- Closes the underside of a telescope mount's drive housing and takes an optional counterweight bar. Datum: the joint face, with x = 0 at the drive face.
- Housing outline 79 x 83 mm, with 17 mm corners at the far end and 2 mm bevels on the two corners by the drive face. Its walls are 4.5 mm thick at the drive face, 3 mm at the sides and 6 mm at the far end. Its M3 threads, 8.5 mm deep, are at x = -3.3, y = ±37.5 and x = -71.6, y = ±34.1. Button-head screws, M3 x 12.
- Counterweight bar at x = -39.5, y = 0: M12 x 1.75 stud, 10 mm long, carrying 2 kg at 200 mm, so 3.9 N m of bending.
- A motor inside comes down to 1.7 mm above the joint face. The stud must never touch it, and dew must stay out.
- At low latitudes the two corners by the drive face pass very close to the base, so screw heads there can't stand out.
- Keep it light. 400 a year.

The stud needs more depth than a light plate has, and the motor leaves almost none inside. So the plate is 6 mm thick with a 24 mm boss standing 6 mm out, which makes a socket 12 mm deep. A 1.5 mm floor closes it and stays just under the motor, and keeps out both the stud and the dew.

The thread is screw-cut into a relief at the bottom, which leaves nearly 9 mm of full thread. A stud over 12 mm would bottom.

Inside, a 2.5 mm pocket saves mass and leaves a 3.5 mm skin. With 3.9 N m on the boss, the flat plate formula gives about 25 N/mm² in it.

The two screws by the drive face are sunk 1.6 mm, so their heads lie practically flush. The others stay on the surface. The plate is milled from 6061 and anodised, with a fine chamfer along the joint.

The part in FreeCAD (millimetres):

```python
"""End plate. Its seam lies on z = 0."""

import FreeCAD as App
import Part
from FreeCAD import Vector

CLEAR = {2: 2.4, 3: 3.4, 4: 4.5, 5: 5.5, 6: 6.6}
COUNTERBORE = {2: 4.4, 3: 6, 5: 9, 6: 12}
BODY_L = 79
BODY_W = 83
BODY_R = 17
BODY_CORNER = 2
BODY_EDGE = 1.5
DEC_X = -BODY_L / 2
RA_WALL = 4.5
SIDE_WALL = 3
FRONT_WALL = 6
ROOM_CUT = 9.3
ROOM_R = 10.2
END_T, BOSS_D, BOSS_H, BOSS_EDGE, SEAM = 6, 24, 6, 2, 0.3
WEIGHT_M, WEIGHT_RELIEF, WEIGHT_FLOOR = 12, (12.4, 3.15), 1.5  # blind socket for a counterweight shaft with up to 12 mm of M12
END_POCKET = 2.5
END_SCREWS = [(x, side * y) for x, y in ((-3.3, 37.5), (-71.6, 34.1)) for side in (-1, 1)]
END_SINK = 1.6  # the two heads by the RA face are sunk, and pass over the base at the lowest latitude

ROOM_L = BODY_L - RA_WALL - FRONT_WALL


def upright_edges(shape, x=None):
    """The vertical edges, or only those at the given x."""
    edges = [e for e in shape.Edges if abs(e.tangentAt(e.FirstParameter).z) > 0.999]
    return [e for e in edges if x is None or abs(e.CenterOfMass.x - x) < 1e-4]


def rim_edges(shape, z):
    """The edges of the flat face at height z."""
    return [e for f in shape.Faces if abs(f.CenterOfMass.z - z) < 1e-4 for e in f.Edges]


room = Part.makeBox(
    ROOM_L, BODY_W - 2 * SIDE_WALL, END_POCKET,
    Vector(-RA_WALL - ROOM_L, SIDE_WALL - BODY_W / 2, -END_POCKET),
)
room = room.makeChamfer(ROOM_CUT, upright_edges(room, -RA_WALL - ROOM_L))  # leaves metal for the end plate's screws
room = room.makeFillet(ROOM_R, upright_edges(room))

boss_bottom = -(END_T + BOSS_H)
boss = Part.makeCylinder(BOSS_D / 2, WEIGHT_FLOOR - boss_bottom, Vector(DEC_X, 0, boss_bottom))
boss = boss.makeChamfer(BOSS_EDGE, rim_edges(boss, boss_bottom))

socket = Part.makeCylinder(WEIGHT_M / 2, END_T + BOSS_H, Vector(DEC_X, 0, boss_bottom))
relief = Part.makeCylinder(WEIGHT_RELIEF[0] / 2, WEIGHT_RELIEF[1], Vector(DEC_X, 0, -WEIGHT_RELIEF[1]))

screws = [Part.makeCylinder(CLEAR[3] / 2, END_T, Vector(x, y, -END_T)) for x, y in END_SCREWS]
heads = [Part.makeCylinder(COUNTERBORE[3] / 2, END_SINK, Vector(x, y, -END_T)) for x, y in END_SCREWS[:2]]

plate = Part.makeBox(BODY_L, BODY_W, END_T, Vector(-BODY_L, -BODY_W / 2, -END_T))
plate = plate.makeFillet(BODY_R, upright_edges(plate, -BODY_L))
plate = plate.makeChamfer(BODY_CORNER, upright_edges(plate, 0))
plate = plate.makeChamfer(BODY_EDGE, rim_edges(plate, -END_T))
plate = plate.makeChamfer(SEAM, rim_edges(plate, 0))
plate = plate.cut(room).fuse(boss)
for tool in [socket, relief] + screws + heads:
    plate = plate.cut(tool)

result = plate.removeSplitter()
Part.show(result)
```
